A speaker's head needs an inner box that gives its driver at least 25 cm³ of air and carries the electronics. Datum: the head's centre, x sideways, y to the rear, z up; mm.

- Room: 50.3 x 44.3 inside the shell at the rear.
- Four ear pegs, 1.8 in diameter, reach down into it to z = 21.9, at x = ±17.5, y = -0.2 and at x = ±8.4, y = -8.
- Driver: 36 in diameter, 15 deep, rim 2 thick, facing the rear at y = 19.6 against foam.
- Shell bosses: 4.2 in diameter, ending at y = 15.2, at x = ±17, z = ±14.2, for 2 mm screws driven from the front.
- Passive diaphragm: 40 x 20, facing the front.
- Two neck lugs end at y = 2, with 2 mm screws at x = ±13.5, z = -18.8.
- Circuit board: rear face at y = -12.2; screw holes at (-7, ±15.2), locating holes of 1.6 at (4.8, ±14.5). A plug pushes it along +x with 35 N.
- A battery behind the board reaches y = -6.2.
- The driver's plug must pass through.
- Falls of 1 m; 50,000 a year.

One ABS cup does both jobs. It measures 49.3 x 43.3 mm with 1.6 mm walls, which draft thins to 1.3 mm at the open rim, and nearly fills the shell, because air volume is what the driver lacks. Its open rear takes the driver; its front, at y = -3, has the diaphragm's seat. Below z = -11.6 the front steps back to y = 2 for the neck lugs.

Four wells let the screws reach the shell's bosses from the front. Each well's foot has a socket 3.5 mm deep round its boss, so a sideways shock goes into the shell and not into the screw. A rib 2.5 mm thick at the front and 2.1 mm at the driver runs inward from each well and seats the driver's rim on a 1.5 mm ledge. Prove this seat in the drop test.

Posts carry the board. Two have 1.5 mm pins that fit its locating holes, and gussets along x brace these and the two screw posts against the plug's push. A 4.6 x 2.6 mm hole passes the driver's plug and is sealed afterwards.

CAD program (CadQuery, mm):

```python
"""Sound chamber. A cup that the screws draw, with the driver, onto the gasket; the diaphragm closes its front. It carries the board and is screwed to the neck."""

import math
import cadquery as cq

LEAD_IN, ROOT_R = 0.3, 0.5
SIDES = (1, -1)
PILOT_D = 1.6
CLEAR_D = 2.3
BOSS_D = 4.2
WELL_D = 4.3
SHORT_SCREW = 6
HEAD_W = 55
HEAD_H = 49
LUG_X = 13.5
LUG_T = 2
NECK_DROP = 18.8
RUN = 0.2
FIT = 0.15
DRIVER_RIM = 2
DRIVER_Y = 19.6
SEAT_D, SEAT_LEDGE, SEAT_RIB_T, SEAT_LUG_H = 36.3, 1.7, 2.5, 1.6  # four ribs seat a 36 mm driver frame
CHAMBER, CHAMBER_R, CHAMBER_WALL, CHAMBER_DRAFT = (49.3, 43.3), 6.2, 1.6, 0.5
CHAMBER_FRONT, CHAMBER_STEP_Z = -3, -11.6  # below the step it stands back for the neck lugs
WELL_AT, WELL_WALL, WELL_SEAT_Y, WELL_FOOT_Y, WELL_SOCKET = (17, 14.2), 1.1, 13.7, 15.2, 3.5
DIAPHRAGM = (40, 20)
DIAPHRAGM_RIM = 2
DIAPHRAGM_SUNK = 0.5
BOARD_SCREWS, BOARD_PINS, BOARD_REST = [(-7, 15.2), (-7, -15.2)], [(4.8, 14.5), (4.8, -14.5)], (-22.4, 0)
REST_D, BOARD_PIN_D, BOARD_PIN_L, POST_CORE_D = 2.6, 1.5, 1.4, 2.2
GUSSET_L, GUSSET_T, GUSSET_TOP_Y = 11, 1.2, -8
LEAD_HOLE, LEAD_HOLE_Z = (4.6, 2.6), 17.8  # passes the driver's plug
BOARD_Y = -12.2


def tan(degrees):
    return math.tan(math.radians(degrees))


def forward(y):
    """A workplane at y that looks to the front; its axes are x and z."""
    return cq.Workplane("XZ", origin=(0, y, 0))


def rearward(y):
    """A workplane at y that looks to the rear; its axes are -x and z."""
    return cq.Workplane(cq.Plane((0, y, 0), (-1, 0, 0), (0, 1, 0)))


def paired(spots):
    """Each (x, z) with its mirror image."""
    return [(side * x, z) for x, z in spots for side in SIDES]


def posts(plane, spots, d, length, taper=0.5, mouth=0, foot=0):
    """Round bosses, pins or holes that stand on a plane. mouth: a hole's lead-in at the plane; foot: a boss's blend into it."""
    root, tip, flare = d / 2, d / 2 - length * tan(taper), mouth or foot
    rim, side = (root + flare, 0), (root - flare * tan(taper), flare)
    profile = cq.Workplane("XZ").moveTo(0, 0).lineTo(*rim)
    if foot:
        profile = profile.radiusArc(side, 1.05 * foot)
    elif mouth:
        profile = profile.lineTo(*side)
    one = profile.lineTo(tip, length).lineTo(0, length).close().revolve(360, (0, 0, 0), (0, 1, 0)).val()
    return plane.pushPoints(spots).eachpoint(lambda at: one.moved(at), True).combine()


WELLS = paired([WELL_AT, (WELL_AT[0], -WELL_AT[1])])
NECK_SCREWS = paired([(LUG_X, -NECK_DROP)])


def level_y(z):
    """The chamber's front at that height."""
    return CHAMBER_FRONT if z > CHAMBER_STEP_Z else LUG_T


def chamber_body(inset):
    """The stepped cup as a solid, drawn in by inset. Its outside is widest at the neck lugs; its inside widens to the rim."""
    front, step, ledge = CHAMBER_FRONT + inset, CHAMBER_STEP_Z + inset, LUG_T + inset
    body = cq.Workplane()
    for plane, length, taper in (
        (forward(LUG_T), LUG_T - front, CHAMBER_DRAFT),
        (rearward(LUG_T), DRIVER_Y - LUG_T, -CHAMBER_DRAFT if inset else CHAMBER_DRAFT),
    ):
        sections = []
        for depth in (0, length):
            less = inset + depth * tan(taper)
            section = cq.Sketch().rect(CHAMBER[0] - 2 * less, CHAMBER[1] - 2 * less).vertices().fillet(CHAMBER_R - less)
            sections.append(section.moved(cq.Location((0, 0, depth))))
        body = body.union(plane.placeSketch(*sections).loft())
    below = (
        cq.Workplane("YZ")
        .polyline([(front, step + (ledge - front) * tan(1)), (front, -HEAD_H), (ledge, -HEAD_H), (ledge, step)])
        .close()
        .extrude(HEAD_W, both=True)
    )
    return body.cut(below)


def seat_ribs():
    """A rib from each well carries the driver's rim and centres it."""
    inner, outer, turn = SEAT_D / 2 - SEAT_LEDGE, math.hypot(*WELL_AT) - WELL_D / 2 - LEAD_IN, math.degrees(math.atan2(WELL_AT[1], WELL_AT[0]))
    ledge = DRIVER_Y - DRIVER_RIM
    spots = [
        cq.Location((0, 0, 0), (0, 0, 1), angle) * cq.Location(((inner + outer) / 2, 0, 0))
        for angle in (turn, 180 - turn, 180 + turn, -turn)
    ]
    return (
        rearward(CHAMBER_FRONT)
        .pushPoints(spots)
        .rect(outer - inner, SEAT_RIB_T)
        .extrude(ledge + SEAT_LUG_H - CHAMBER_FRONT, taper=CHAMBER_DRAFT)
        .cut(posts(forward(ledge + SEAT_LUG_H), [(0, 0)], SEAT_D, SEAT_LUG_H, mouth=2 * LEAD_IN))
    )


foot = WELL_FOOT_Y + WELL_SOCKET

# Wells, ribs and the bosses for the neck screws, each boss webbed to its well
part = (
    posts(rearward(CHAMBER_FRONT), WELLS, WELL_D + RUN + 2 * WELL_WALL, foot - CHAMBER_FRONT, CHAMBER_DRAFT)
    .union(seat_ribs())
    .union(posts(rearward(LUG_T), NECK_SCREWS, BOSS_D, SHORT_SCREW + WELL_WALL, CHAMBER_DRAFT))
)
web_x, web_z = WELL_AT[0] - LUG_X, NECK_DROP - WELL_AT[1]
for side in SIDES:
    part = part.union(
        rearward(LUG_T)
        .moveTo(side * (LUG_X + WELL_AT[0]) / 2, -(NECK_DROP + WELL_AT[1]) / 2)
        .slot2D(math.hypot(web_x, web_z) + BOSS_D / 2, BOSS_D / 2, math.degrees(math.atan2(web_z, side * web_x)))
        .extrude(SHORT_SCREW, taper=CHAMBER_DRAFT)
    )
part = part.intersect(chamber_body(0)).union(chamber_body(0).cut(chamber_body(CHAMBER_WALL)))

# Each well's foot has a socket, which centres it on the shell's boss and backs the rib at the driver's rim
part = (
    part.cut(posts(rearward(CHAMBER_FRONT), WELLS, WELL_D + RUN, WELL_SEAT_Y - CHAMBER_FRONT, CHAMBER_DRAFT))
    .cut(posts(rearward(WELL_SEAT_Y), WELLS, CLEAR_D, WELL_FOOT_Y - WELL_SEAT_Y, 0))
    .cut(posts(forward(foot), WELLS, BOSS_D + RUN / 2, WELL_SOCKET, mouth=LEAD_IN))
    .cut(posts(rearward(LUG_T), NECK_SCREWS, PILOT_D, SHORT_SCREW, mouth=LEAD_IN))
)

# The diaphragm's seat and opening, and the hole for the driver's lead
part = part.cut(
    rearward(CHAMBER_FRONT).slot2D(*(size + 2 * FIT for size in DIAPHRAGM)).extrude(DIAPHRAGM_SUNK)
).cut(
    rearward(CHAMBER_FRONT)
    .slot2D(*(size - 2 * DIAPHRAGM_RIM for size in DIAPHRAGM))
    .moveTo(0, LEAD_HOLE_Z)
    .slot2D(*LEAD_HOLE)
    .extrude(CHAMBER_WALL)
)

# Gussets against the push of the charging plug
for spots, post_d in ((BOARD_SCREWS, BOSS_D), (BOARD_PINS, REST_D)):
    for x, z in spots:
        part = part.union(
            forward(level_y(z))
            .center(x, z)
            .rect(GUSSET_L, GUSSET_T)
            .workplane(offset=level_y(z) - GUSSET_TOP_Y)
            .rect(post_d + 1, GUSSET_T - RUN)
            .loft()
        )

# Posts under the board, cored from inside
for x, z in BOARD_SCREWS:
    root = level_y(z)
    part = (
        part.union(posts(forward(root), [(x, z)], BOSS_D + 0.1, root - BOARD_Y, 0.6, foot=ROOT_R))
        .cut(posts(rearward(BOARD_Y), [(-x, z)], PILOT_D, SHORT_SCREW, mouth=LEAD_IN))
        .cut(posts(forward(root + CHAMBER_WALL), [(x, z)], POST_CORE_D, root - BOARD_Y - SHORT_SCREW))
    )

# Rests, two of them with pins that locate the board
for x, z in (BOARD_REST, *BOARD_PINS):
    part = part.union(posts(forward(level_y(z)), [(x, z)], REST_D, level_y(z) - BOARD_Y, 0.6, foot=ROOT_R))
part = part.union(posts(forward(BOARD_Y), BOARD_PINS, BOARD_PIN_D, BOARD_PIN_L, 0))
part = part.edges("<Y").chamfer(LEAD_IN)

result = part
```
